A desk lid rests on two sliding bars; this is the left one, 150 a year. Its channel is 12 mm wide and 65 high, closed above by the writing shelf and 394 mm deep from the case front. It slides out 198 mm, drawn by a 2 mm steel link at its inner face. The link's pivot is 339.3 mm behind the front when the bar is in, and 13 mm below the shelf. The pivot is a shoulder screw with 2.5 mm of shoulder and a 7 x 1.8 mm head, in a T-nut with a 5 x 6 mm barrel and a 13 x 1 mm flange. The link leaves upward and forward, at only 15 degrees when the bar is out. The lid touches a felt pad 2 mm thick, and may put 494 N on it, 166 mm in front of the case.

I make the bar of mahogany, 11 x 64 x 390 mm, which leaves 0.5 mm each side and 1 mm above. With 198 mm out, 192 stays in the channel to resist tipping. The top of the front 190 mm is cut down 1.5 mm, so the felt stands highest and only it meets the lid. Where that cut ends, 494 × 158 / 7,160 gives about 11 MPa, which is modest for this wood.

A pocket 4.5 mm deep in the inner face takes the screw's shoulder, with the link on it, and its head, 4.3 mm together, so nothing rubs on the channel. It is 22 mm high, open at the top, and runs 80 mm forward of the pivot because the link leaves so flat. The T-nut goes in from the outer face, in a 5 mm hole with a shallow 13.5 mm seat that sinks the flange 0.5 mm. All of it is routed and drilled from the two faces, then varnished.

CAD program (CadQuery, mm):

```python
"""Loper left. z = 0 is its top. The link's eye lies in a pocket in its inner face, on a screw in a T-nut."""

from math import cos, radians, sin, sqrt
import cadquery as cq

PANEL = 18
CORNER_R = 4.5
WRITING_Z = 756
SHELF_Z = WRITING_Z - PANEL
LEAF, KNUCKLE = 2.5, 4  # knuckle: its radius
LEAN = 27
FALL_GAP = 1
FALL_FACE = LEAF - KNUCKLE
FALL_AXIS = (0, -FALL_GAP, WRITING_Z - FALL_FACE)
FALL = cq.Location(cq.Plane(origin=FALL_AXIS, xDir=(-1, 0, 0), normal=(0, cos(radians(LEAN)), -sin(radians(LEAN)))))
LOPER_T = 11
LOPER_H = 64
LOPER_L = 390
HEADROOM = 1
LOPER_Z = SHELF_Z - HEADROOM
FELT_SEAT = 1.5
NOSE_L = 190
LINK_L = 310
LUG_Y = 165
LUG_PIN = 12
PIN_DROP, POCKET_D, POCKET_H, POCKET_RUN = 12, 4.5, 22, (-80, 14)
NUT_D = 5
NUT_L = 6
NUT_FLANGE = (13, 1)
POCKET_X = LOPER_T / 2 - POCKET_D
RIVET_AT = (FALL * cq.Location(cq.Vector(0, LUG_Y, FALL_FACE + LUG_PIN))).toTuple()[0]
PIN_Z = LOPER_Z - PIN_DROP
PIN_Y = RIVET_AT[1] + sqrt(LINK_L**2 - (RIVET_AT[2] - PIN_Z) ** 2)


def recess(x, ys, zs, depth, radius):
    """The body of a routed recess with round corners, from x towards +x."""
    return (
        cq.Workplane("YZ", origin=(x, sum(ys) / 2, sum(zs) / 2))
        .rect(ys[1] - ys[0], zs[1] - zs[0])
        .extrude(depth)
        .edges("|X")
        .fillet(radius)
    )


def hole(d, depth):
    """The body of a hole for the T-nut, drilled from the outer face."""
    return cq.Workplane("YZ", origin=(-LOPER_T / 2, PIN_Y, -PIN_DROP)).circle(d / 2).extrude(depth)


result = (
    cq.Workplane("XY")
    .box(LOPER_T, LOPER_L, LOPER_H, centered=(True, False, False))
    .translate((0, 0, -LOPER_H))
    .cut(recess(-LOPER_T / 2, (-10, NOSE_L), (-FELT_SEAT, 10), LOPER_T, CORNER_R))
    .cut(recess(POCKET_X, [PIN_Y + y for y in POCKET_RUN], (-POCKET_H, 10), POCKET_D, CORNER_R))
    .cut(hole(NUT_D, LOPER_T))
    .cut(hole(NUT_FLANGE[0] + 0.5, LOPER_T - POCKET_D - NUT_L + NUT_FLANGE[1]))
)
```
